The tank of an outdoor pole-mounted switch holds insulating gas behind 4 mm stainless walls. Bushing clamps and the drive mechanism are screwed to small raised seats on those walls. Design one seat that serves both.

- Quantity: 22,000 a year, 22 on each switch.
- Its outer face lies 22 mm from the wall and in one plane with the other seats on that wall, although the tank warps as it is welded.
- It takes an M10 screw, square to the face, that reaches up to 14 mm below it.
- The wall behind must stay gas-tight, from vacuum to 0.9 bar.
- At a bushing, three seats share 735 N of gas thrust. At the mechanism, each seat takes up to 450 N sideways at its face.
- The bushing's collar, also welded to the wall, begins 25 mm from the screw's axis.
- Rain, frost and −25 to +40 °C.

The seats on each wall must end up in one plane on a tank that has warped, so accuracy has to come after welding. Each boss is a slice sawn from 22 mm round 304 bar, a little over length. It is welded on, then milled to 22 mm and tapped with the tank in one setting. The bar's outside needs no machining, which suits 22,000 a year, and 304 welds to the stainless wall and resists weather.

The hole is blind, because a through hole would lead the drill into the gas wall. The M10 thread is 16.5 mm deep for a screw that enters 14 mm. The 8.5 mm drill's point stops 0.45 mm short of the wall where the wall lies true. Where it has warped outward by more than that, the point bites into it: a bulge of 1 mm costs 0.55 mm of the 4 mm, and the 3.45 mm left under the point still holds the gas.

A diameter of 22 mm leaves 14 mm to the collar for the weld. The sideways load bends the root by 450 N × 22 mm = 9.9 N·m, which is 9900 / 1045 mm³ = 9.5 MPa.

CAD program (FreeCAD, mm):

```python
"""Faced boss."""

import FreeCAD as App
import Part
from FreeCAD import Vector

COARSE = {3: 0.5, 4: 0.7, 5: 0.8, 6: 1, 8: 1.25, 10: 1.5, 12: 1.75, 14: 2}
BOSS_D, BOSS_L = 22, 22
BOSS_TAP, BOSS_DRILL = 16.5, 19  # blind, so that the drill stops short of the wall where that lies true


def drilled(d, depth):
    """A blind hole with the drill's point, down from z = 0."""
    point = 0.3 * d
    shank = Part.makeCylinder(d / 2, depth, Vector(0, 0, -depth))
    tip = Part.makeCone(0, d / 2, point, Vector(0, 0, -depth - point))
    return shank.fuse(tip)


boss = Part.makeCylinder(BOSS_D / 2, BOSS_L)
boss = boss.cut(drilled(10 - COARSE[10], BOSS_DRILL).translated(Vector(0, 0, BOSS_L)))
boss = boss.cut(Part.makeCylinder(5, BOSS_TAP, Vector(0, 0, BOSS_L - BOSS_TAP)))

result = boss.removeSplitter()
Part.show(result)
```
